- The outer body of a robot wrist joint: it holds gear and motor on one axis and joins the neighbouring link at right angles.
- Datum: where the joint axis (z) crosses the neck axis (x).
- Gear pack: 90 mm across, clamped against a face at z = −17 by twelve M3 screws on 83 mm, 10 mm into this part.
- Motor casing: 72.94 mm pilot behind that face, reaching z = 19.
- The turning link, 90 mm across, starts at z = −61. Its O-ring runs in a 91 mm bore.
- Neighbouring link: spigot 79.94 mm across and 14 mm long, entering at x = 69, with twelve radial M4 threads 7 mm deep from the mouth. A ring 13 mm wide and 1 mm thick covers the screws, flush at 90 mm.
- Cap: oval, 100 × 116 mm, longer toward −x. The seam is level at z = 32 and rises to z = 71 at the neck.
- Circuit board 80 mm across at z = 49, with motor leads passing it on the −x side.
- 107 N m at peak. 400 a year, painted, visible.

Two crossing hollow bodies with a swelling side are a casting's shape. At 400 a year a sand pattern and cores pay, while a die doesn't. A356 is heat treated to T6, then turned and milled only at the three mouths, the bores and the holes.

A 10 mm bulkhead with a 73 mm hole divides gear from motor. It centres the motor casing and takes the twelve M3 threads through its full depth. The gear's bore is 91 mm, so the casing and not this bore centres the pack.

From round at the output, the barrel grows by 16 mm toward −x, which makes way for the leads beside the board. Behind the bulkhead the walls are 4 mm, and the neck is cored to the same thickness behind its socket.

The socket is 80 mm across and 15 mm deep, with twelve countersunk holes. A peak torque that twists the neck puts 107 / 0.040 / 12 = 223 N on each screw. This joint's own torque bends the neck instead, and the outermost screws then take up to twice that, 446 N, which is still little for an M4. A recess at 88 mm seats the cover ring flush. A 7 mm blend eases neck into barrel.

CAD program (build123d, mm):

```python
"""Small housing."""

import functools
import math
from collections import namedtuple
from types import SimpleNamespace
from build123d import *

X, Y, Z = Vector(1, 0, 0), Vector(0, 1, 0), Vector(0, 0, 1)
LEAD = -0.5  # in an outline, a third number is a corner's radius; a negative one is a chamfer
RING_SCREWS = 12  # in each screw circle of a joint; class 12.9, set with threadlocker like all screws on what moves
CAST_STOCK = 2.5
CAP_WALL = 2.5
CAP_DRAFT = 1
CAP_LUG_X, CAP_LUG_H, CAP_LUG_T, CAP_SCREW_PITCH, CAP_SCREW_Z = (-31, -7), 12, 6, 12, 7.5  # two lugs on the larger housings' rims take the cap's flanks
NECK_RING_T = 1  # a flat ring lies flush over each circle of radial screws
BOARD_T = 1.6
CAP_POST = 25
BEARING_W = 7
SEAL_W = 5
RING_NUT_H = 5
CAM_WEB = 4
WRIST_REAR = SimpleNamespace(name="Wrist", drive="Wrist", bearing=(20, 32), shaft_bore=15, brake_seat=19.5, flats=18, ring_seat=17.5, brake_d=46, brake_h=18, brake_pcd=39, brake_nm=1,
                             m=3, brake_screw=20, post_r=32, tube=(14, 11), motor_ring=(56, 41), output_ring=34, board=(80, 16), bridged=False, grommet=8)


def joint_size(**sizes):
    """One size of joint module. z runs along its axis from the neck's centre line toward the cap; the neck points along +x."""
    j = SimpleNamespace(**sizes)
    j.r, j.mouth, j.waist = j.d / 2, j.gear_d + 1, (j.d - j.cap_w) / 2
    j.ring_seat, j.ring_w = j.neck_d - 2 * NECK_RING_T, j.spigot - 1
    j.z_shoulder = -j.front - 1  # where the next link stops on the output flange
    j.z_spline = j.z_shoulder + j.collar
    j.z_roller = j.z_spline + j.spline_h
    j.z_brim = j.z_roller + j.roller_h
    j.z_adapter = j.z_brim + j.brim
    j.z_casing = j.z_adapter + j.plate
    j.z_seat = j.z_casing + j.plate
    j.z_room = j.z_seat + j.bulkhead
    j.z_stator = j.z_casing + 3
    j.z_wall = j.z_stator + j.stator_h + 2
    j.z_brake = j.z_wall + 10
    j.z_rings = j.z_brake + j.rear.brake_h + 1
    j.z_board = j.z_rings + 11
    j.z_boss = j.z_board + BOARD_T + CAP_POST
    j.z_cam = j.z_spline + SEAL_W + CAM_WEB + 4.5
    j.z_nut = j.z_casing + 2 - RING_NUT_H
    j.z_bearing = j.z_nut - BEARING_W
    j.nut_d, j.inner_seal = j.bearing[1] + 3, j.cam_pcd + 7
    return j


SMALL = joint_size(name="Small", d=100, bulge=16, front=60, top=84, cap_w=100, cap_edge=10, cap_low=32, cap_high=71, wall=4,
                   neck=69, neck_d=90, blend=7, spigot_d=80, spigot=14, spigot_wall=10, link_m=4, link_screw=12,
                   gear_size=20, ratio=100, gear_d=90, gear_pcd=83, spline_d=72, spline_pcd=63, cup_d=52, brim_pilot=66, m=3, gear_screw=35, flange_screw=25,
                   collar=6, cord=2, spline_h=11, roller_h=16, brim=3, plate=4, bulkhead=10,
                   bearing=(30, 42), cam_pcd=23, casing_d=73, stator_d=68, stator_h=25, rotor_d=44, rotor_seat=33, lead_r=25.9, lead_hole=6, torque=0.95, rpm=3100, amps=5.5, rear=WRIST_REAR)
PITCH = {2: 0.4, 3: 0.5, 4: 0.7, 5: 0.8, 6: 1, 8: 1.25, 10: 1.5, 12: 1.75, 16: 2}
CLEARANCE = {3: 3.4, 4: 4.5, 5: 5.5, 6: 6.6, 8: 9, 10: 11, 12: 13.5, 16: 17.5}
SINK, SUNK = 2.24, 0.4  # ISO 10642 head in diameters, and how far it lies under the face
Drilling = namedtuple("Drilling", "at along d depth thread pitch sink recess reamed blind", defaults=(0, 0, 0, None, False, False))


def polar(r, angle, z=0.0):
    return Vector(r * math.cos(math.radians(angle)), r * math.sin(math.radians(angle)), z)


def circle_of(d, count, z, start=None):
    """Even points on a pitch circle; they straddle the x axis unless a first angle is given."""
    return [polar(d / 2, (180 / count if start is None else start) + k * 360 / count, z) for k in range(count)]


def plain(points, along, d, depth, **more):
    return [Drilling(Vector(p), along, d, depth, **more) for p in points]


def clear(points, along, m, depth, **more):
    return plain(points, along, CLEARANCE[m], depth, **more)


def tapped(points, along, m, thread, blind=False, pitch=None):
    """Tapped holes; a blind one is drilled three pitches deeper than its thread."""
    pitch = pitch or PITCH[m]
    return plain(points, along, m, thread + 3 * pitch * blind, thread=thread, pitch=pitch, blind=blind)


def countersunk(points, along, m, depth):
    return clear(points, along, m, depth, sink=SINK * m + 2 * SUNK)


def radial(kind, d, count, z, *sizes, frame=Plane.XY, **more):
    """A ring of holes that point at the frame's z axis from the diameter d."""
    centre = frame.from_local_coords((0, 0, z))
    return [kind([p], (centre - p).normalized(), *sizes, **more)[0] for p in map(frame.from_local_coords, circle_of(d, count, z))]


def tap_drill(hole):
    return round((hole.d - hole.pitch) * 20) / 20


def outline(points, plane=Plane.XY):
    """A sketch through the points, with their corners rounded or chamfered."""
    with BuildSketch(plane) as shape:
        turning = sum(a[0] * b[1] - a[1] * b[0] for a, b in zip(points, [*points[1:], points[0]]))
        Polygon(*[p[:2] for p in points][::1 if turning > 0 else -1], align=None)
        for u, v, size in (p for p in points if len(p) > 2 and p[2]):
            corner = min(shape.vertices(), key=lambda c: math.hypot(c.X - u, c.Y - v))
            fillet(corner, size) if size > 0 else chamfer(corner, -size)
    return shape.sketch


def half_section(profile):
    return outline([(d / 2, *rest) for d, *rest in profile], Plane.XZ)


def turn(profile, mode=Mode.ADD):
    """Revolves a profile of (diameter, z) about z."""
    revolve(half_section(profile), Axis.Z, mode=mode)


def ring(outer, inner, z0, z1, edge=LEAD):
    return [(inner, z0, edge * bool(inner)), (outer, z0, edge), (outer, z1, edge), (inner, z1, edge * bool(inner))]


@functools.cache
def hole_shape(hole):
    """The room of a hole from z = 0 upward; a thread stands at its major diameter."""
    core, over = tap_drill(hole) if hole.blind and hole.thread else hole.d, 0 if hole.blind else 0.01
    mouth = [(hole.d, 0)]
    if hole.sink:
        mouth = [(hole.sink + 1, -0.5), (hole.d, (hole.sink - hole.d) / 2)]
    if hole.recess:
        mouth = [(hole.recess[0], 0), hole.recess, (hole.d, hole.recess[1])]
    step = [(hole.d, hole.thread), (core, hole.thread)] if core != hole.d else []
    with BuildPart() as room:
        turn([(0, mouth[0][1]), *mouth, *step, (core, hole.depth + over), (0, hole.depth + (over or 0.3 * core))])
    return room.part


def drill(holes):
    add([Plane(h.at, z_dir=h.along) * hole_shape(h._replace(at=None, along=None)) for h in holes], mode=Mode.SUBTRACT)


def block(x, y, z, r=0, axis=Axis.Z, mode=Mode.ADD):
    """A box between the pairs x, y and z, with its edges along the axis rounded."""
    solid = Solid.make_box(*(abs(b - a) for a, b in (x, y, z)), Plane((min(x), min(y), min(z))))
    add(solid.fillet(r, solid.edges().filter_by(axis)) if r else solid, mode=mode)


def rod(at, along, d, length, mode=Mode.ADD):
    add(Solid.make_cylinder(d / 2, length, Plane(at, z_dir=along)), mode=mode)


def span(size, middle=0.0):
    return middle - size / 2, middle + size / 2


def turned(profile, holes=()):
    with BuildPart() as piece:
        turn(profile)
        if holes:
            drill(holes)
    return piece.part


def eased(z, start, full):
    """Rises smoothly from 0 at start to 1 at full."""
    t = min(max((z - start) / (full - start), 0), 1)
    return t ** 3 * (10 - 15 * t + 6 * t * t)


def barrel(j, inset, z0, z1):
    """The barrel between two heights: round at the output, swelling into the oval that takes the motor's leads, and drawn in behind the gear to the cap's width."""
    rows = 24
    with BuildPart() as body:
        for z in (z0 + (z1 - z0) * k / rows for k in range(rows + 1)):
            waist = j.waist * eased(z, j.z_room - 4, j.cap_low + 6)
            r, swell = j.r - inset - waist, waist + 1 + (j.bulge - 1) * eased(z, -j.front + 4 + inset / 2, -0.2 * j.front + inset / 2)
            with BuildSketch(Plane.XY.offset(z)):
                with BuildLine():
                    Line((-swell, -r), (waist, -r))
                    ThreePointArc((waist, -r), (waist + r, 0), (waist, r))
                    Line((waist, r), (-swell, r))
                    ThreePointArc((-swell, r), (-swell - r, 0), (-swell, -r))
                make_face()
        loft()
    return body.part


def cap_seam(j, lift=0.0, gap=0.0):
    """The seam between housing and cap, seen from the side: level over the bulge, then rising toward the neck; gap is square to both."""
    slope = (j.cap_high - j.cap_low) / (j.r - 3)
    x, z = 3 - gap * math.tan(math.atan(slope) / 2), j.cap_low + lift + gap
    return [(-3 * j.r, z), (x, z), (x + 2 * j.r, z + 2 * j.r * slope)]


def above_seam(j, lift=0.0, gap=0.0):
    seam = cap_seam(j, lift, gap)
    with BuildPart() as wedge:
        extrude(outline([*seam, (seam[-1][0], 3 * j.top), (seam[0][0], 3 * j.top)], Plane.XZ), 2 * j.r, both=True)
    return wedge.part


def neck_frame(j):
    """The neck's mouth; z points into it."""
    return Plane((j.neck, 0, 0), Z, -X)


def lug_sides(j):
    """The larger caps are screwed to a lug inside each flank; the wrist's sit on the drive board's spacers."""
    return () if j is SMALL else (-1, 1)


def lug_face(j):
    return j.cap_w / 2 - CAP_WALL - (CAP_LUG_H + 2) * math.tan(math.radians(CAP_DRAFT))


def cap_screw_holes(j):
    """They stand square to the cap's drafted flanks."""
    flank = j.cap_w / 2 - (CAP_SCREW_Z + 2) * math.tan(math.radians(CAP_DRAFT))
    return [clear([(x, side * flank, j.cap_low + CAP_SCREW_Z)], (Y * -side).rotate(Axis.X, side * CAP_DRAFT), 3, CAP_WALL)[0]
            for side in lug_sides(j) for x in span(CAP_SCREW_PITCH, sum(CAP_LUG_X) / 2)]


def housing_skin(j, more=0.0):
    """The housing's outside as one solid; more lengthens it at its three machined ends."""
    with BuildPart() as skin:
        add(barrel(j, 0, -j.front - 10, j.top + 10))
        add(Solid.make_cylinder(j.neck_d / 2, j.neck + more - 5, Plane((5, 0, 0), -Z, X)))
        fillet([e for e in skin.edges() if 10 < e.center().X < j.r + 1 and abs(e.center().Z) < j.neck_d / 2 + 1 and e.geom_type != GeomType.LINE], j.blend)
        nose = -j.front - more
        turn([(0, nose), (j.d - 4, nose), (j.d - 4, -j.front + 1), (j.d + 6, -j.front + 15), (3 * j.d, -j.front + 15 - j.d), (0, -j.front + 15 - j.d)], Mode.SUBTRACT)
        add(above_seam(j, more), mode=Mode.SUBTRACT)
    return skin.part


def housing_room(j, more=1.0):
    """What the casting's core leaves hollow; a bulkhead between the gear's room and the motor's carries the gear"""
    socket, throat = j.spigot_d - 2 * CAST_STOCK, j.neck_d - 2 * j.wall  # behind its socket the neck is cored out to the barrel's wall
    with BuildPart() as room:
        add(neck_frame(j) * turned([(0, -more), (socket, -more), (socket, j.spigot - 1.5), (throat, j.spigot + 2), (throat, j.neck - 12), (0, j.neck - 12)]))
        rod((0, 0, j.z_room + 0.5), -Z, j.d, j.front, Mode.SUBTRACT)
        add(barrel(j, j.wall, j.z_room, j.cap_high + more))
        add(barrel(j, j.r - j.mouth / 2 + CAST_STOCK, -j.front + 12, j.z_seat - CAST_STOCK))
        rod((0, 0, -j.front - more), Z, j.mouth - 2 * CAST_STOCK - 0.6, more + 14)
        rod((0, 0, j.z_seat - 10), Z, j.casing_d - 2 * CAST_STOCK, j.bulkhead + 12)
        for side in lug_sides(j):  # the pads from which the cap's lugs are milled
            with BuildSketch(Plane((sum(CAP_LUG_X) / 2, side * (lug_face(j) - CAP_LUG_T), j.cap_low + 3), X, Y * side)):
                RectangleRounded(CAP_LUG_X[1] - CAP_LUG_X[0] + 2 * CAST_STOCK, 2 * CAP_LUG_H, 3)
            extrude(amount=2 * CAP_LUG_T, taper=-3, mode=Mode.SUBTRACT)
    return room.part


def socket_holes(j, frame=Plane.XY):
    """Countersunk holes round a socket whose mouth is the frame's origin."""
    return radial(countersunk, j.ring_seat, RING_SCREWS, j.spigot / 2, j.link_m, (j.ring_seat - j.spigot_d) / 2 + 1, frame=frame)


def housing_holes(j):
    return (socket_holes(j, neck_frame(j)) + tapped(circle_of(j.gear_pcd, RING_SCREWS, j.z_seat), Z, j.m, j.bulkhead + 0.5)
            + [tapped([h.at + h.along * CAP_WALL], h.along, 3, CAP_LUG_T + 0.5)[0] for h in cap_screw_holes(j)])


j = SMALL

with BuildPart() as housing:
    add(housing_skin(j))
    add(housing_room(j), mode=Mode.SUBTRACT)
    turn([(0, -j.front - 1), (j.mouth + 3, -j.front - 1), (j.mouth, -j.front + 0.5), (j.mouth, j.z_seat), (j.casing_d, j.z_seat), (j.casing_d, j.z_room + 3), (0, j.z_room + 3)], Mode.SUBTRACT)
    add(neck_frame(j) * turned([(0, -1), (j.spigot_d + 3, -1), (j.spigot_d, 0.5), (j.spigot_d, j.spigot + 1), (0, j.spigot + 1)]), mode=Mode.SUBTRACT)
    add(neck_frame(j) * turned(ring(j.neck_d + 8, j.ring_seat, -1, j.ring_w, 0)), mode=Mode.SUBTRACT)
    for side in lug_sides(j):
        block(CAP_LUG_X, (side * (lug_face(j) - CAP_LUG_T), side * lug_face(j)), (j.cap_low, j.cap_low + CAP_LUG_H))
    drill(housing_holes(j))

result = housing.part
```
